On the elbow of a robot arm, a round port gives access to a gear and its motor screws, and this part closes it against dust yet comes off with a flat blade and no loose fasteners. The port is 42 mm in diameter through a 6 mm aluminium cheek, a sleeve on the cheek's outside ends 26.5 mm from the port's axis, and there is free space behind. It carries no load beyond a knock, and two are needed a year.

No loose fasteners means a snap fit, and the port's inner edge is there to hook on. Four tongues, 4 mm wide and 1 mm thick, reach through the cheek. Their hooks stand 0.3 mm beyond the port's radius. Bent over a length of 5.1 mm, a tongue strains by 1.5 × 1 × 0.3 / 5.1² = 1.7%, which PA12 takes repeatedly.

The hooks slope on both sides, so a pull releases them as a push sets them. A notch under the rim, 7 mm wide and 1 mm high, lets the blade in.

The rim is 45 mm across: it covers the port's edge by 1.5 mm and stays clear of the sleeve. Inside it the lid is a 1.5 mm disc, sunk level with the cheek. It is whole, since nothing has to pass through it and any hole would let in dust. The notch starts 21.5 mm from the axis. From the lid's own edge, at 20.8 mm, it would reach 0.2 mm inside the port's edge and open a slit there; now the rim still covers that edge by 0.5 mm at the notch, and the blade has 1 mm of rim to lift. Powder printing forms the hooks without a mould with slides.

The part in CadQuery (millimetres):

```python
"""Elbow cap. Snaps into the port on four thin tongues. Their hooks slope both ways, so that a blade in the rim's notch lifts it off."""

import cadquery as cq

PRINT_GAP = 0.4  # off the cap's diameter, so that it slides into the port
CHEEK_T = 6
ELBOW_CAP_D = 42

r, t = (ELBOW_CAP_D - PRINT_GAP) / 2, CHEEK_T
hook, lid = ELBOW_CAP_D / 2 + 0.3, t - 1.5
notch = ELBOW_CAP_D / 2 + 0.5  # outside the port's edge, so that it opens no slit

tongues = (
    cq.Workplane("XZ")
    .polyline([(r, lid), (r - 1, lid), (r - 1, -2.2), (r - 0.2, -2.2), (hook, -0.7), (hook, -0.45), (r, 0.3)])
    .close()
    .revolve(360, (0, 0), (0, 1))
    .intersect(cq.Workplane("XY").workplane(offset=-3).polarArray(r, 45, 360, 4).rect(6, 4).extrude(t + 3))
)
plate = cq.Workplane("XY").workplane(offset=lid).circle(r).extrude(t - lid)
rim = (
    cq.Workplane("XY")
    .workplane(offset=t)
    .circle((ELBOW_CAP_D + 3) / 2)
    .circle((ELBOW_CAP_D - 5) / 2)
    .extrude(1.8)
)
cap = (
    plate.union(rim)
    .union(tongues)
    .cut(cq.Workplane("XY").box(4, 7, 1, centered=(False, True, False)).translate((notch, 0, t)))
)

result = cap
```
